At the right end of a mower's cutter bar a rocker swings to and fro and drives a knife. It turns on a ball bearing on this fixed pin.

Distances count forward from the front face of the bar's beam.

- Beam: square steel tube 100 × 100 × 4 mm. Both walls may be bored to suit, and the pin is fixed in them for good, entering from the front.
- Bearing: 30 mm bore, 20 mm wide, inner ring 44 mm outside. It sits from 46.2 to 66.2 mm, and its inner ring must be clamped endwise.
- The rocker, 25 mm thick, surrounds the bearing from 42.5 to 67.5 mm. A retaining ring on its rear side reaches in to 50 mm diameter.
- Load: 5.75 kN along the beam, reversing 15 times a second.
- Wet grass and soil. 40 a year.

The load reverses millions of times, so stress at the weld decides the size. The bearing's middle stands 56 mm ahead of the beam: 5.75 kN × 56.2 mm = 323 Nm. A pin of 40 mm would see 51 MPa there, each way. At 50 mm it is 26 MPa, which suits a weld far better.

The pin therefore passes both walls: 50 mm thick in the front one, 35 mm in the rear one. A shoulder against the inside of the rear wall sets its depth, and the end stands out 5 mm for welding. It is turned from S355, which welds well.

Ahead of the beam it narrows to a 40 mm collar, which clears the retaining ring and bears on the inner ring alone. The 30 mm seat ends 0.5 mm short of the bearing's face, so a washer on an M10 screw clamps the ring.

The model, in CadQuery:

```python
"""Right rocker pin."""

import cadquery as cq

PIN_THREAD_L = 20
BEAM_Y = 555
BEAM_BOX = 100
BEAM_WALL = 4
ROD_Y = {-1: 633, 1: 660}
ROCKER_T = 25
ROCKER_BEARING = (30, 62, 20)
ROCKER_LIP = 1.3
ROCKER_COLLAR_D = 40
ROCKER_SHANK = 35
ROCKER_PIN_D = 50

BEAM_FRONT = BEAM_Y + BEAM_BOX / 2
ROCKER_CLIP_Z = ROCKER_LIP + ROCKER_BEARING[2] - ROCKER_T / 2


def rocker_collar(side):
    """From the beam to the bearing; the left rocker has its lip at the rear, the right one at the front."""
    return ROD_Y[side] - BEAM_FRONT + side * (ROCKER_BEARING[2] / 2 - ROCKER_CLIP_Z) - ROCKER_BEARING[2] / 2


side = 1

r, shank_r, body_r, collar = ROCKER_BEARING[0] / 2 - 0.005, ROCKER_SHANK / 2 - 0.05, ROCKER_PIN_D / 2 - 0.05, rocker_collar(side)
collar_r, shoulder, end = ROCKER_COLLAR_D / 2, BEAM_WALL - BEAM_BOX, collar + ROCKER_BEARING[2] - 0.5

result = (
    cq.Workplane("XZ")
    .polyline([
        (0, -BEAM_BOX - 5),
        (shank_r - 1, -BEAM_BOX - 5),
        (shank_r, -BEAM_BOX - 4),
        (shank_r, shoulder),
        (collar_r, shoulder),
        (collar_r, -BEAM_BOX / 2),
        (body_r, 8 - BEAM_BOX / 2),
        (body_r, collar - 8),
        (collar_r, collar - 3),
        (collar_r, collar),
        (r, collar),
        (r, end - 0.5),
        (r - 0.5, end),
        (0, end),
    ])
    .close()
    .revolve(360, (0, 0, 0), (0, 1, 0))
    .faces(">Z")
    .workplane(origin=(0, 0, end))
    .hole(10, PIN_THREAD_L)
)
```
